Mounted on a servo motor's shaft, this pinion drives one wrist axis of an industrial robot. From the motor's flange face, the 24 mm shaft has its shoulder at 6 mm and its end at 50 mm, with an M8 thread in the end and an 8 x 7 x 28 mm key centred at 28 mm. The wheel it drives has 65 teeth of module 2, lies 96 mm to the side and is 18 mm wide, from 45 to 63 mm. When the motor is changed, the pinion must come out with it through an 84 mm hole, past another wheel 122 mm across on the driven wheel's axis. Peak torque is 46 N m, at up to 3,200 rpm in grease. The motor's bearings must not take pressing forces. 600 are needed a year.

The centre distance leaves 96 − 65 = 31 teeth. The tips are then 66 mm across and pass the other wheel with 96 − 61 − 33 = 2 mm to spare.

The tooth force is 46 / 0.031 = 1,480 N. Over 18 mm of face that is about 114 MPa at the root, well within case-hardened 16MnCr5. The blank is turned, and the teeth are hobbed before hardening.

The teeth reach 13 mm beyond the shaft's end, so the pinion is a socket with a 13 mm floor. An M8 screw through the floor clamps it to the shaft's end. The bore is ground to 24.03 mm and slides on by hand, which spares the motor's bearings. The key alone drives: 46 / 0.012 / (20 x 3) = 64 MPa.

A 42 mm hub runs back to 1 mm from the motor's shoulder and covers the whole key. The keyway stops 4.5 mm short of the socket's floor.

CAD program (build123d, mm):

```python
"""Bend pinion."""

import math
from typing import NamedTuple
from build123d import *

STOCK = 4  # left on cast faces for machining
F6 = 0.03  # a bore that slides onto a motor's shaft, over the shaft's nominal size
BACKLASH = 0.12
DOWEL_D, DOWEL_LENGTH = 10, 20
DOWEL_SLOT = (DOWEL_D + 0.02, DOWEL_D + 2)  # wide (F7) and long
PITCH = {3: 0.5, 4: 0.7, 5: 0.8, 6: 1, 8: 1.25, 10: 1.5, 12: 1.75, 16: 2, 20: 2.5}
CLEARANCE = {3: 3.4, 4: 4.5, 5: 5.5, 6: 6.6, 8: 9, 10: 11, 12: 13.5, 16: 17.5, 20: 22}
COUNTERBORE = {5: 10, 6: 11, 8: 15, 10: 18, 12: 20, 16: 26, 20: 33}
WAYS = {"+X": (1, 0, 0), "-X": (-1, 0, 0), "+Y": (0, 1, 0), "-Y": (0, -1, 0), "+Z": (0, 0, 1), "-Z": (0, 0, -1)}


def at(normal, x=0, y=0, z=0):
    """A work plane through (x, y, z) that looks along one of the piece's axes."""
    return Plane((x, y, z), x_dir=WAYS["+Y" if "X" in normal else "+X"], z_dir=WAYS[normal])


def flipped(plane):
    return Plane(plane.origin, x_dir=plane.x_dir, z_dir=-plane.z_dir)


def polar(radius, angle):
    return radius * math.cos(math.radians(angle)), radius * math.sin(math.radians(angle))


def circle_of(count, diameter):
    """A bolt circle that straddles the x axis."""
    return [polar(diameter / 2, (k + 0.5) * 360 / count) for k in range(count)]


def corners_of(width, height, x=0, y=0):
    return [(x + i * width / 2, y + j * height / 2) for i, j in ((1, 1), (-1, 1), (-1, -1), (1, -1))]


def oblong(width, height, radius, x=0, y=0):
    return [(*corner, radius) for corner in corners_of(width, height, x, y)]


def outline(corners):
    """A sketch through corners (x, y), each rounded by its third number if it has one."""
    with BuildSketch() as sketch:
        Polygon(*[corner[:2] for corner in corners], align=None)
        for x, y, *radius in corners:
            if radius:
                fillet(sketch.vertices().sort_by_distance((x, y, 0))[0], radius[0])
    return sketch.face()


def turned(profile, plane=Plane.XY, mode=Mode.ADD):
    """Revolves a profile of (radius, height) about the plane's normal."""
    section = Plane(plane.origin, x_dir=plane.x_dir, z_dir=-plane.y_dir) * outline(profile)
    revolve(section, Axis(plane.origin, plane.z_dir), mode=mode)


def slab(corners, z0, z1, plane=Plane.XY, mode=Mode.ADD):
    extrude(plane.offset(z0) * outline(corners), z1 - z0, dir=plane.z_dir, mode=mode)


def stepped(outside, inside=(), edge=0.5):
    """A turned profile from steps (diameter, from, to) that rise along the axis; outer corners are chamfered."""
    bore = [(d / 2, z) for d, *ends in inside for z in ends] or [(0, outside[0][1]), (0, outside[-1][2])]
    points = [Vector(d / 2, z) for d, *ends in outside for z in ends] + [Vector(p) for p in reversed(bore)]
    profile = []
    for before, here, after in zip(points[-1:] + points, points, points[1:] + points[:1]):
        come, go = here - before, after - here
        sharp = here.X > 0 and come.cross(go).Z > 0 and min(come.length, go.length) > 2 * edge
        profile += [here - come.normalized() * edge, here + go.normalized() * edge] if sharp else [here]
    return [(p.X, p.Y) for p in profile]


class Holes(NamedTuple):
    """Holes that enter the plane: "drill", "tap" or "ream". The tool starts cutting `above` the plane."""
    plane: Plane
    points: list
    d: float
    depth: float
    kind: str = "drill"
    counterbore: tuple = (0, 0)
    above: float = 0

    @property
    def drill(self):
        """Diameter and full depth of the drilled hole."""
        if self.kind == "tap":
            return round(self.d - PITCH[self.d], 2), self.depth + 3 * PITCH[self.d]
        return (self.d - 0.3, self.depth + 1) if self.kind == "ream" else (self.d, self.depth)

    def cut(self):
        (d, depth), (wide, sunk) = self.drill, self.counterbore
        if self.kind == "ream":
            d, depth = self.d, self.depth
        profile = [(0, -depth - d / 2 * math.tan(math.radians(20))), (d / 2, -depth)]
        if self.kind == "tap":
            profile += [(d / 2, -self.depth), (self.d / 2, -self.depth)]
        profile += [(self.d / 2, -sunk), (wide / 2, -sunk), (wide / 2, self.above)] if wide else [(self.d / 2, self.above)]
        with BuildPart(mode=Mode.PRIVATE) as hole:
            turned([*profile, (0, self.above)])
        with Locations(self.plane), Locations(*self.points):
            add(hole.part, mode=Mode.SUBTRACT)


class Pocket(NamedTuple):
    """A flat, slot or window with its floor in the plane; root is the radius between floor and walls."""
    plane: Plane
    corners: list
    stock: float = STOCK + 1
    root: float = 0

    def cut(self):
        with BuildPart(mode=Mode.PRIVATE) as pocket:
            slab(self.corners, 0, self.stock)
            if self.root:
                fillet(pocket.faces().sort_by(Axis.Z)[0].edges(), self.root)
        add(self.plane * pocket.part, mode=Mode.SUBTRACT)


class Slot(NamedTuple):
    """A round-ended slot that enters the plane and lies along its x; both flanks are finished."""
    plane: Plane
    width: float
    length: float
    depth: float

    def cut(self):
        with BuildSketch(mode=Mode.PRIVATE) as slot:
            SlotOverall(self.length, self.width)
        extrude(self.plane * slot.face(), self.depth, dir=-self.plane.z_dir, mode=Mode.SUBTRACT)


def machine(features):
    for feature in features:
        feature.cut()


class Bolts(NamedTuple):
    """ISO 4762 screws through a joint face whose normal points to their heads, and the dowels that clock it.

    In the piece that slot names, "tapped" or "clear", the last dowel has a slot that points at the joint's pilot or at the other dowel.
    """
    size: int
    length: int
    grip: float
    points: list = [(0, 0)]
    sunk: float = 0
    dowels: list = []
    washer: float = 0
    slot: str = ""

    def dowel_holes(self, face, side):
        reamed, slots, depth = self.dowels, [], DOWEL_LENGTH / 2 + 0.5
        if side == self.slot:
            *_, locator, middle = map(face.from_local_coords, [(0, 0), *self.dowels])
            reamed, slots = self.dowels[:-1], [Slot(Plane(middle, x_dir=middle - locator, z_dir=face.z_dir), *DOWEL_SLOT, depth)]
        return ([Holes(face, reamed, DOWEL_D, depth, "ream")] if reamed else []) + slots

    def tapped(self, face):
        depth = math.ceil(self.length - self.grip - self.washer + 2 * PITCH[self.size])
        return [Holes(face, self.points, self.size, depth, "tap"), *self.dowel_holes(face, "tapped")]

    def clear(self, face, above=0):
        """Clearance holes, drilled from the side of the heads."""
        thick = self.grip + self.sunk
        counterbore = (COUNTERBORE[self.size], self.sunk) if self.sunk else (0, 0)
        holes = Holes(face.offset(thick), self.points, CLEARANCE[self.size], thick + 1, "drill", counterbore, above)
        return [holes, *self.dowel_holes(flipped(face), "clear")]

    def through(self, face):
        """Clearance holes, drilled from the joint face."""
        holes = Holes(flipped(face), [(x, -y) for x, y in self.points], CLEARANCE[self.size], self.grip + 1)
        return [holes, *self.dowel_holes(flipped(face), "clear")]


class Key(NamedTuple):
    """DIN 6885 A parallel key; it lies on the +x side of its shaft."""
    width: float
    height: float
    length: float
    in_shaft: float
    in_hub: float

    def floor(self, d, z):
        return at("+X", d / 2 - self.in_shaft, 0, z)

    def seat(self, d, z):
        return Pocket(self.floor(d, z), oblong(self.width, self.length + 0.2, self.width / 2 - 0.01), self.in_shaft)

    def keyway(self, d, z0, z1):
        reach = d / 2 + self.in_hub
        slab(corners_of(reach, self.width, reach / 2), z0, z1, mode=Mode.SUBTRACT)


class Teeth(NamedTuple):
    """Involute teeth of 20 degrees between two heights; one tooth stands on +x."""
    module: float
    count: float
    z0: float = 0
    z1: float = 0

    @property
    def tip(self):
        return self.module * (self.count + 2)

    def flank(self, steps=5):
        """Radius and half the tooth's angle, from the root or the base circle up to the tip."""
        pitch, pressure = self.module * self.count / 2, math.radians(20)
        base = pitch * math.cos(pressure)
        start, points = max(base, pitch - 1.25 * self.module), []
        for k in range(steps):
            r = start + (self.tip / 2 + 0.1 - start) * k / (steps - 1)
            roll = math.acos(base / r)
            half = (math.pi * self.module / 2 - BACKLASH) / (2 * pitch) + math.tan(pressure) - pressure - math.tan(roll) + roll
            points.append((r, math.degrees(half)))
        return points

    def cut(self):
        step, root, flank = 360 / self.count, self.module * (self.count / 2 - 1.25), self.flank()
        right, left = [polar(r, a) for r, a in flank], [polar(r, step - a) for r, a in flank]
        floor = [polar(root, flank[0][1]), polar(root, step - flank[0][1])] if flank[0][0] > root else []
        with BuildSketch() as gap:
            with BuildLine():
                Spline(*right)
                Spline(*left)
                Polyline(right[0], *floor, left[0])
                Polyline(right[-1], polar(self.tip / 2 + 1, step / 2), left[-1])
            make_face()
        gaps = [Pos(0, 0, self.z0) * Rot(0, 0, k * step) * gap.face() for k in range(self.count)]
        extrude(gaps, self.z1 - self.z0, dir=(0, 0, 1), mode=Mode.SUBTRACT)


SMALL_KEY = Key(8, 7, 28, 4, 3.3)


class Motor(NamedTuple):
    """A servo motor: flange face at z = 0, shaft toward -z. Sockets are (angle, height, diameter)."""
    name: str
    square: float
    bolts: Bolts
    spigot: float
    stator_end: float
    brake_end: float
    encoder_end: float
    encoder_d: float
    shaft_d: float
    shoulder: float
    shaft_end: float
    key: Key
    sockets: tuple
    encoder_shift: float = 0  # sideways, off the way to a flange screw

    def socket(self, k):
        """The mouth of the power (0) or encoder (1) socket."""
        angle, z, _ = self.sockets[k]
        mouth = Rot(0, 0, angle) * Pos(self.square / 2 + 18, k * self.encoder_shift, z)
        return Plane(mouth.position, x_dir=(0, 0, 1), z_dir=(*polar(1, angle), 0))

    @property
    def key_z(self):
        return -(self.shoulder + self.shaft_end) / 2


MOTOR_NAME = ("AC servo motor 200 V, {} N m at {} A, {} N m peak, {} rpm, {} kW while it moves, "
              "with thermal protector, shaft seal, 90 V brake of {} N m and absolute encoder")
WRIST_AMPS = 16
WRIST_MOTOR = Motor(MOTOR_NAME.format(16, WRIST_AMPS, 46, 3200, 5.3, 20),
                    130, Bolts(8, 25, 14, circle_of(4, 145)), 110, 120, 185, 230, 96, 24, 6, 50, SMALL_KEY,
                    ((-90, 138, 24), (-90, 170, 18)))
DRAW_THREAD = Holes(Plane.XY, [(0, 0)], 8, 20, "tap")  # in each motor shaft's end
GEARBOX_BACK = 160
WHEEL_MODULE, WHEEL_FACE, MOTOR_RADIUS = 2, 18, 96
WHEEL_COUNTS = {"Roll": 71, "Bend": 65, "Twist": 59}
PINION_COUNTS = {axis: 2 * MOTOR_RADIUS // WHEEL_MODULE - count for axis, count in WHEEL_COUNTS.items()}
WRIST_DRIVES = {"Roll": (30, 77, 40), "Bend": (150, 97, 98), "Twist": (270, 117, 129)}


def ends_of(profile, d):
    """From where to where a profile has that diameter, its chamfers included."""
    heights = [z for r, z in profile if abs(r - d / 2) < 0.6]
    return min(heights), max(heights)


def pinion_bore(motor):
    """A pinion slides onto its motor's shaft, which spares the motor's bearings and encoder; its key drives it and its screw clamps it."""
    return motor.shaft_d + F6


def keyway_ends(profile, bore):
    """A keyway runs through its hub; in the blind socket for a motor's shaft it stops short of the floor."""
    heights = [z for _, z in profile]
    blind = min(r for r, _ in profile) < bore / 4
    return ends_of(profile, bore)[0] + 4.5 if blind else min(heights), max(heights)


def keyed_gear(profile, teeth, key, bore, ends=None, cuts=()):
    with BuildPart() as part:
        turned(profile)
        machine([teeth, *cuts])
        key.keyway(bore, *ends or keyway_ends(profile, bore))
    return part.part


def socket_pinion(motor, teeth, neck, socket):
    """Profile of a pinion whose screw clamps its socket's floor to the end of a motor's shaft, in the motor's coordinates."""
    mouth, floor = -motor.shoulder - 1, -motor.shaft_end
    shank = [(neck, teeth.z1, floor - 8), (socket, floor - 8, mouth)] if neck < socket else [(socket, teeth.z1, mouth)]
    steps = [(socket, floor - 8, teeth.z0)] * (teeth.z0 > floor) + [(teeth.tip, teeth.z0, teeth.z1), *shank]
    return stepped(steps, [(CLEARANCE[DRAW_THREAD.d], steps[0][1], floor), (pinion_bore(motor), floor, mouth)])


def wrist_pinion_teeth(axis):
    z = WRIST_DRIVES[axis][1] - GEARBOX_BACK
    return Teeth(WHEEL_MODULE, PINION_COUNTS[axis], z, z + WHEEL_FACE)


def wrist_pinion(axis):
    return socket_pinion(WRIST_MOTOR, wrist_pinion_teeth(axis), 42, 42)


axis = "Bend"

result = keyed_gear(wrist_pinion(axis), wrist_pinion_teeth(axis), WRIST_MOTOR.key, WRIST_MOTOR.shaft_d)
```
